A battery pack that rests on rack rails needs an ear on each side to fix it to the posts of an IEC 60297 rack; the rails carry the weight, and the ear only keeps the pack from sliding. Taking the case's front edge at mid-height as datum, the case's side is 219 mm from the rack's centre, the post holes are 232.5 mm from it at heights of ±6.35 and ±22.225 mm, the face may reach 241.3 mm, and M4 nuts sit in the side 30 and 52 mm back at heights of ±12 mm. The rack opening leaves 6 mm beside the case, screw heads included, and 6,000 ears are needed each year for dry rooms.

The 6 mm beside the case sets the thickness: 2 mm of sheet and a 3.1 mm pan head make 5.1 mm. DC01 steel, folded once into an angle, is enough for a part that only locates.

The leg is 62 mm long and takes four M4 screws. The face reaches 241.3 mm from the rack's centre and has four slots, 10 mm wide and 7 mm high, so either pair of post holes can be used and the posts may stand slightly off.

At 66 mm high the ear is symmetrical about its middle. One shape therefore fits both sides, turned over. That doubles the number made, which carries a small progressive die. The ears are tumbled and powder coated black, with corners rounded at 3 mm.

The model, in FreeCAD:

```python
"""Rack ear."""

import math

import FreeCAD as App
import Part
from FreeCAD import Vector

WIDTH = 438
EAR_T = 2
HALF = WIDTH / 2
M4_CLEAR = 4.5
RACK_W, RACK_COLUMNS, RACK_HOLES, RACK_SLOT = 482.6, 465, (12.7, 44.45), (10, 7)
EAR_H, EAR_L, EAR_R, EAR_SCREW_Y, EAR_SCREW_Z = 66, 62, 3, (30, 52), 12
SIDES = (-1, 1)


def line(a, b):
    return Part.LineSegment(a, b).toShape()


def arc(a, b, c):
    return Part.Arc(a, b, c).toShape()


# The bend has an inner radius of EAR_T and an outer radius of 2 * EAR_T
bend = Vector(2 * EAR_T, -2 * EAR_T, -EAR_H / 2)
diagonal = Vector(-math.sqrt(0.5), math.sqrt(0.5), 0)
z = -EAR_H / 2
p1 = Vector(0, -EAR_L, z)
p2 = Vector(0, -2 * EAR_T, z)
p3 = Vector(2 * EAR_T, 0, z)
p4 = Vector(RACK_W / 2 - HALF, 0, z)
p5 = Vector(RACK_W / 2 - HALF, -EAR_T, z)
p6 = Vector(2 * EAR_T, -EAR_T, z)
p7 = Vector(EAR_T, -2 * EAR_T, z)
p8 = Vector(EAR_T, -EAR_L, z)
profile = Part.Wire([
    line(p1, p2),
    arc(p2, bend + diagonal * (2 * EAR_T), p3),
    line(p3, p4),
    line(p4, p5),
    line(p5, p6),
    arc(p6, bend + diagonal * EAR_T, p7),
    line(p7, p8),
    line(p8, p1),
])
ear = Part.Face(profile).extrude(Vector(0, 0, EAR_H))

# Only the edges across the thickness at the four free corners are EAR_T long
corners = [e for e in ear.Edges if abs(e.Length - EAR_T) < 1e-6]
ear = ear.makeFillet(EAR_R, corners)


def make_slot(x, z):
    length, width = RACK_SLOT
    r = width / 2
    d = length / 2 - r
    a = Vector(x - d, 0, z - r)
    b = Vector(x + d, 0, z - r)
    c = Vector(x + d, 0, z + r)
    e = Vector(x - d, 0, z + r)
    outline = Part.Wire([
        line(a, b),
        arc(b, Vector(x + d + r, 0, z), c),
        line(c, e),
        arc(e, Vector(x - d - r, 0, z), a),
    ])
    return Part.Face(outline).extrude(Vector(0, -EAR_T, 0))


slots = [make_slot(RACK_COLUMNS / 2 - HALF, s * pitch / 2) for pitch in RACK_HOLES for s in SIDES]

screw_holes = [
    Part.makeCylinder(M4_CLEAR / 2, EAR_T, Vector(0, -y, s * EAR_SCREW_Z), Vector(1, 0, 0))
    for y in EAR_SCREW_Y
    for s in SIDES
]

result = ear.cut(slots + screw_holes)
Part.show(result)
```
